In an actuator's holding brake, a coil spring grips a fixed drum of 20 mm bore; the motor must wind the spring free by pushing on one of its two tangs, in either direction, and so turn the pinion. This part sits on an 8 mm shaft with a flat 3 mm off its axis, in 12 mm of length next to the pinion's flange. The spring, of 1 mm wire, leaves 18 mm inside its coil, its tangs reach in to 6.2 mm radius, and the pinion's finger, 100° wide, lies between 11.9 and 17 mm diameter; the torque is 0.55 N m in grease, and 5,000 are needed a year.

The finger takes 100° of the circle. This part fills 228° with a dog, which leaves 16° at each side for a tang. Whichever way the motor turns, one edge of the dog meets a tang, winds the coil in and carries the finger along. The faces of dog and finger are radial and the tang is straight, so they pinch it at its tip: at 6.2 mm radius, 0.55 N m is 89 N on the wire.

The dog is 17 mm across, 0.5 mm clear of the coil. A hub of 11.4 mm keeps the bore closed and passes inside both tangs and finger. Dog and hub are 9.5 mm long and the flange 2.5 mm, which fills the 12 mm. The flange, 19 mm across, keeps the coil in place and clears the drum.

All of it is straight along the axis, so it is pressed and sintered to size, with the flat in its bore and no machining. The bore has 0.05 mm of play round the shaft and at its flat, but 0.017 mm at the flat's two edges, where the bore's corners are rounded; it slides on by hand.

CAD program (CadQuery, mm):

```python
"""Brake driver."""

import math

import cadquery as cq

SLIP = 0.05
DRIVER_SEAT = 8
DRIVER_FLAT = 3
DRIVER_HUB_D = 11.4
BRAKE_FLANGE_D, BRAKE_FLANGE, DOG_D, DOG_L = 19, 2.5, 17, 9.5
FINGER_ARC, DOG_GAP = 100, 16  # degrees; a tang lies in each gap


def dog_outline(inside, arc, middle):
    """A piece of a ring, arc degrees long, centred on the angle middle."""
    angles = [math.radians(middle + k * arc / 2) for k in (-1, 0, 1)]
    inner, outer = ([(d / 2 * math.cos(a), d / 2 * math.sin(a)) for a in angles] for d in (inside, DOG_D))
    return (
        cq.Workplane("XY")
        .moveTo(*inner[0])
        .lineTo(*outer[0])
        .threePointArc(outer[1], outer[2])
        .lineTo(*inner[2])
        .threePointArc(inner[1], inner[0])
        .close()
    )


dog = (
    dog_outline(DRIVER_SEAT + 1, 360 - FINGER_ARC - 2 * DOG_GAP, 180)
    .extrude(DOG_L)
    .edges("|Z")
    .fillet(0.4)
)

eye_r = DRIVER_SEAT / 2 + SLIP
flat_x = DRIVER_FLAT + SLIP
flat_y = math.sqrt(eye_r**2 - flat_x**2)
eye = (
    cq.Workplane("XY", origin=(0, 0, -BRAKE_FLANGE))
    .moveTo(flat_x, flat_y)
    .threePointArc((-eye_r, 0), (flat_x, -flat_y))
    .close()
    .extrude(BRAKE_FLANGE + DOG_L)
    .edges("|Z")
    .fillet(0.5)
)

driver = (
    cq.Workplane("XY")
    .circle(BRAKE_FLANGE_D / 2)
    .extrude(-BRAKE_FLANGE)
    .union(cq.Workplane("XY").circle(DRIVER_HUB_D / 2).extrude(DOG_L))
    .union(dog)
    .cut(eye)
)

result = driver
```
